Where two links of a robot arm join, a ring of screws has to be covered against splashes, and the cover must come off for repairs without parting the links. The screws lie in a neck 92 mm in diameter and 9 mm wide, measured back from the joint face to a shoulder of 95.5 mm, or 97 mm on the arm's foot; their heads are 0.15 mm below the surface. A groove 0.8 mm wide and deep runs round the neck at the shoulder. During assembly the cover waits on a neighbouring link up to 96 mm across. Across the joint face, with a gap of 0.5 mm, another link may turn. The surroundings are IP54 and -10 to 50 °C, and 1,500 pieces are used a year.

The cover must stretch over a 96 mm link, then grip a 92 mm neck with no clamp. Silicone does both and stays soft at -10 °C. It is compression moulded as a closed ring, so there is no joint to leak.

The moulded bore is 91 mm, which keeps about 1% of stretch on the neck. An inner bead, 0.7 mm wide and 0.8 mm high, drops into the groove and stops the ring from creeping towards the turning link. Passing the 96 mm link stretches the bead by about 7%, which a fitter manages by hand.

The ring is 8.9 mm wide, so it ends 0.1 mm short of the joint face and can't rub. Its outside is moulded at 95.5 mm, level with the smaller shoulder; on the neck it stands about half a millimetre proud of that one, and lies about a quarter below the foot's. The outer edges are rounded by 0.4 mm.

The part in build123d (millimetres):

```python
"""Large band. It seals a socket's screws, and its bead keeps it in the neck's groove.
Its bore is drawn as moulded, before the neck stretches it."""

import math
from dataclasses import dataclass
from build123d import *

TIGHT = 0.02
NECK, NECK_STEP, NECK_WALL, SOCKET_LEDGE = 9, 2, 4, 4
BRANCH_LESS = 0.5
BAND_GRIP = 0.5
BAND_GROOVE = 0.8
WALL = 3
GEAR_AT = 4
GEAR_SCREW = 20
GEAR_THREAD = 8
RACE_THREAD = 5.5
INSERT_D = 5
INSERT_THREAD = 7.2
SEAL_STEP = 0.5
SEAL_WEB = (0.75, 1)
CLIPS = {16: (1, 1.1, 15.2), 19: (1.2, 1.3, 18)}  # DIN 471, by shaft: thickness, width and diameter of the groove
SPRING_GAP = 0.8
FLOAT = 0.3
SLIDE = 0.02
PLATE_LIP = 0.9
PLATE_SCREW = 16
LEG_THICK = 7
ENCODER_ROOM = 9
HEAT_FLOOR = 3
BOSS_HEIGHT = 2
BOARD = 1.6
BOARD_RADIUS = 31.5
BOARD_POSTS = 28
POST = 5


@dataclass(frozen=True)
class Drive:
    """One size of joint. The first three rows place what shows from outside."""
    name: str
    d: float; front: float; branch: float; back: float; blend: float  # body; joint face, socket and crown from where the axes cross
    seam: float; slant: float; cap_d: float; rim_d: float; arch: float  # cap
    post_radius: float; post_angles: tuple; cable_angle: float
    screws: int; gear_screws: int; hat_holes: int  # places in a socket's ring of screws, in the circular spline and in the hat
    gear: int; spline_d: float; spline_circle: float; spline_width: float; cup_d: float; race_width: float; hat: float; hat_screw: int
    roller: float; roller_circle: float; ratings: tuple  # output bearing; dynamic and static kN, tilting N m
    stator_d: float; stator_bore: float; stack: float; end_turns: float; watts: int; wire: float
    inner: str; bearing: int; journal: float; bearing_d: float; bearing_width: float; seal_width: float
    brake_d: float; brake_height: float; brake_torque: float
    rated: float; peak: float
    gear_grams: int; motor_grams: int; brake_grams: int
    inserts: bool = False  # the hat's screws go into thread inserts

    r = property(lambda s: s.d / 2)
    branch_r = property(lambda s: (s.d - BRANCH_LESS) / 2)
    neck_r = property(lambda s: s.r - NECK_STEP)
    socket_r = property(lambda s: s.neck_r - NECK_WALL)
    spigot_r = property(lambda s: s.socket_r + TIGHT / 2)
    output_r = property(lambda s: s.socket_r - SLIDE / 2)
    mouth_r = property(lambda s: s.socket_r - SOCKET_LEDGE)
    bore_r = property(lambda s: s.r - WALL)
    output_seal_r = property(lambda s: s.bore_r + SEAL_STEP)
    hat_radius = property(lambda s: s.bore_r - 3)
    hat_thread = property(lambda s: (INSERT_D, INSERT_THREAD) if s.inserts else (3, GEAR_THREAD))
    race_at = property(lambda s: GEAR_AT + s.spline_width)
    gear_seat = property(lambda s: s.race_at + s.race_width + s.hat)
    wave_at = property(lambda s: GEAR_AT + 1)
    wave_end = property(lambda s: s.race_at + 4)
    output_head = property(lambda s: s.race_at + RACE_THREAD - 1 - GEAR_SCREW)
    face_ring_r = property(lambda s: s.spline_circle / 2 - 2.5)
    seal_r = property(lambda s: s.journal / 2 + 3)
    seal_web_r = property(lambda s: s.seal_r - SEAL_WEB[0])
    seal_floor = property(lambda s: s.front_bearing - SEAL_WEB[1])
    lip_r = property(lambda s: s.bearing_d / 2 - 1.25)
    hub_r = property(lambda s: s.journal / 2 - 0.5)
    clip = property(lambda s: CLIPS[2 * s.hub_r])
    rotor_r = property(lambda s: s.journal / 2 + 1.5)
    front_bearing = property(lambda s: s.gear_seat + s.seal_width + 0.5)
    web_end = property(lambda s: s.front_bearing + s.bearing_width)
    stack_at = property(lambda s: s.web_end + 0.5 + s.end_turns)
    plate_at = property(lambda s: s.stack_at + s.stack + s.end_turns + 0.5)
    plate_radius = property(lambda s: s.bore_r - 3.5)
    notch_at = property(lambda s: s.stator_d / 2 - 5)
    rear_bearing = property(lambda s: s.plate_at + PLATE_LIP + FLOAT)
    brake_at = property(lambda s: s.rear_bearing + s.bearing_width + SPRING_GAP)
    plate_thread = property(lambda s: round(PLATE_SCREW + 1 + s.plate_at - s.brake_at))
    brake_radius = property(lambda s: s.brake_d / 2 - 3)
    brake_top = property(lambda s: s.brake_at + s.brake_height)
    heat_at = property(lambda s: s.brake_top + ENCODER_ROOM)
    heat_r = property(lambda s: BOARD_RADIUS if s.board_on_posts else s.bore_r - 0.5)
    leg_radii = property(lambda s: (s.post_radius - LEG_THICK / 2, s.post_radius + LEG_THICK / 2))
    board_at = property(lambda s: s.heat_at + HEAT_FLOOR + BOSS_HEIGHT)
    board_on_posts = property(lambda s: s.post_radius == BOARD_POSTS)
    post_at = property(lambda s: s.board_at + BOARD if s.board_on_posts else s.heat_at + HEAT_FLOOR)
    boss_at = property(lambda s: s.post_at + POST)
    crown = property(lambda s: s.front + s.back)


LARGE = Drive("Large", d=96, front=60, branch=66, back=68.5, blend=8,
              seam=35.5, slant=20, cap_d=96.8, rim_d=100.4, arch=5,
              post_radius=40, post_angles=(0, 108, 252), cable_angle=27, screws=16, gear_screws=16, hat_holes=12,
              gear=20, spline_d=70, spline_circle=62, spline_width=7.5, cup_d=51, race_width=15.5, hat=3, hat_screw=25,
              roller=5, roller_circle=70, ratings=(14.6, 22, 187),
              stator_d=76, stator_bore=48, stack=24, end_turns=5, watts=400, wire=2.1,
              inner="Large", bearing=6804, journal=20, bearing_d=32, bearing_width=7, seal_width=4,
              brake_d=64, brake_height=15, brake_torque=1.6, rated=52, peak=107, gear_grams=810, motor_grams=720, brake_grams=265, inserts=True)


def tan(degrees):
    return math.tan(math.radians(degrees))


def corners(points):
    """A profile with its corners worked out. A point's third number is a chamfer or, if negative, a radius.
    Gives (r, z, arc): the radius of the arc that arrives there, positive if it turns left, or 0 after a straight line."""
    path = []
    for before, (r, z, *size), after in zip(points[-1:] + points, points, points[1:] + points[:1]):
        if not size:
            path.append((r, z, 0))
            continue
        here = Vector(r, z)
        back, on = (Vector(*before[:2]) - here).normalized(), (Vector(*after[:2]) - here).normalized()
        reach = size[0] if size[0] > 0 else -size[0] / tan(back.get_angle(on) / 2)
        arc = 0 if size[0] > 0 else math.copysign(size[0], on.cross(back).Z)
        start, end = here + back * reach, here + on * reach
        path += [(start.X, start.Y, 0), (end.X, end.Y, arc)]
    return path


def section(points, plane=Plane.XZ):
    """The face inside a closed profile, ready to revolve about z."""
    path = corners(list(points))
    with BuildSketch(plane) as sketch:
        with BuildLine():
            for start, (r, z, arc) in zip(path[-1:] + path, path):
                if arc:
                    RadiusArc(start[:2], (r, z), -arc)
                elif math.dist(start[:2], (r, z)) > 1e-6:
                    Line(start[:2], (r, z))
        make_face()
    return sketch.sketch


def band_profile(s):
    bore, bead_top = s.neck_r - BAND_GRIP, BAND_GROOVE - NECK - 0.1
    bead = bore - BAND_GROOVE
    return [(bead, -NECK), (s.branch_r, -NECK, -0.4), (s.branch_r, -0.1, -0.4), (bore, -0.1), (bore, bead_top), (bead, bead_top)]


s = LARGE

with BuildPart() as band:
    revolve(section(band_profile(s)), Axis.Z)

result = band.part
```
